In an oil flash point tester, a cup at up to 400 °C stands in front of a steel front plate, and a bearing and gearmotor stand behind it. This part keeps the plate's heat off them. Sizes in mm from the centreline (x), cover front (y) and bench (z).

- Hot cup: centre x 17, y -114, rim z 98.5.
- Front plate: back face y 4, with two M3 bushes 8 long at x -26 and 36, z 136.
- Deck: top z 62.5, with M3 threads at x -26 and 36, y 22.
- Bearing block: front face y 29.
- Probe lift carriage, moving up and down: left face x 51.5.
- Cover roof: underside z 153.5.
- No load but its own weight.
- 120 a year.

What is wanted is a second wall with air in front of it. The bushes set an 8 mm gap behind the front plate. Bare aluminium reflects most of the heat radiated across it, and conducts what it does take up down into the deck. Hence 1.5 mm 5052, laser-cut, bent once and left unpainted.

The wall is 86 mm wide and rises from the deck to z 148, 5.5 mm under the roof. Its right edge at x 48 stays 3.5 mm from the moving carriage, which is why the shield is not centred on the cup. The foot turns back to y 26, under its two screws and 3 mm short of the bearing block.

Four 3.4 mm clearance holes take M3 screws, two down into the deck and two forward into the bushes. Held at top and bottom, the thin wall keeps its gap to the plate and cannot rattle against the bushes.

The part in FreeCAD (millimetres):

```python
"""Heat shield."""

import math

import FreeCAD as App
import Part
from FreeCAD import Vector

UP = Vector(0, 0, 1)
RIGHT = Vector(1, 0, 0)
REAR = Vector(0, 1, 0)
CLEAR = {2: 2.4, 3: 3.4, 4: 4.5}  # clearance holes
SHEET = 1.5
FLOOR = 15  # underside of the chassis, the height of the feet
FLOOR_TOP = FLOOR + SHEET
PLATE_Y = 2
PLATE_T = 2
PLATE_BACK = PLATE_Y + PLATE_T
WELD_BUSH = (6, 8)
DECK_T = 6
DECK_SPACER = 40
DECK_LOW = FLOOR_TOP + DECK_SPACER
DECK_TOP = DECK_LOW + DECK_T
SHIELD_X, SHIELD_TOP, SHIELD_GAP, SHIELD_FOOT = (-38, 48), 148, WELD_BUSH[1], 26
SHIELD_SCREWS, SHIELD_SCREW_Y, SHIELD_SCREW_Z = (-26, 36), 22, 136


def level(points, z):
    return [(x, y, z) for x, y in points]


def pegs(d, length, points, way=UP):
    """Cylinders that start at the points and run that way."""
    return [Part.makeCylinder(d / 2, length, Vector(*p), way) for p in points]


def folded(x, y, z, top, foot, t, r):
    """Section of a bent sheet: y and z are its outer faces, r is the inner radius."""
    cy, cz = y + t + r, z + t + r  # centre of the bend

    def at(radius):
        """Middle of the bend at that radius."""
        return Vector(x, cy - radius * math.sqrt(0.5), cz - radius * math.sqrt(0.5))

    outer_top, outer_foot = Vector(x, y, top), Vector(x, foot, z)
    inner_top, inner_foot = Vector(x, y + t, top), Vector(x, foot, z + t)
    outer_a, outer_b = Vector(x, y, cz), Vector(x, cy, z)
    inner_a, inner_b = Vector(x, y + t, cz), Vector(x, cy, z + t)
    edges = [
        Part.LineSegment(outer_top, outer_a).toShape(),
        Part.Arc(outer_a, at(r + t), outer_b).toShape(),
        Part.LineSegment(outer_b, outer_foot).toShape(),
        Part.LineSegment(outer_foot, inner_foot).toShape(),
        Part.LineSegment(inner_foot, inner_b).toShape(),
        Part.Arc(inner_b, at(r), inner_a).toShape(),
        Part.LineSegment(inner_a, inner_top).toShape(),
        Part.LineSegment(inner_top, outer_top).toShape(),
    ]
    return Part.Face(Part.Wire(edges))


SHIELD_HOLES = [(x, SHIELD_SCREW_Y) for x in SHIELD_SCREWS]

y = PLATE_BACK + SHIELD_GAP
section = folded(SHIELD_X[0], y, DECK_TOP, SHIELD_TOP, SHIELD_FOOT, SHEET, SHEET)
part = section.extrude(RIGHT * (SHIELD_X[1] - SHIELD_X[0]))
holes = pegs(CLEAR[3], SHEET, level(SHIELD_HOLES, DECK_TOP), UP)
holes += pegs(CLEAR[3], SHEET, [(x, y, SHIELD_SCREW_Z) for x in SHIELD_SCREWS], REAR)
for hole in holes:
    part = part.cut(hole)

result = part
Part.show(result)
```
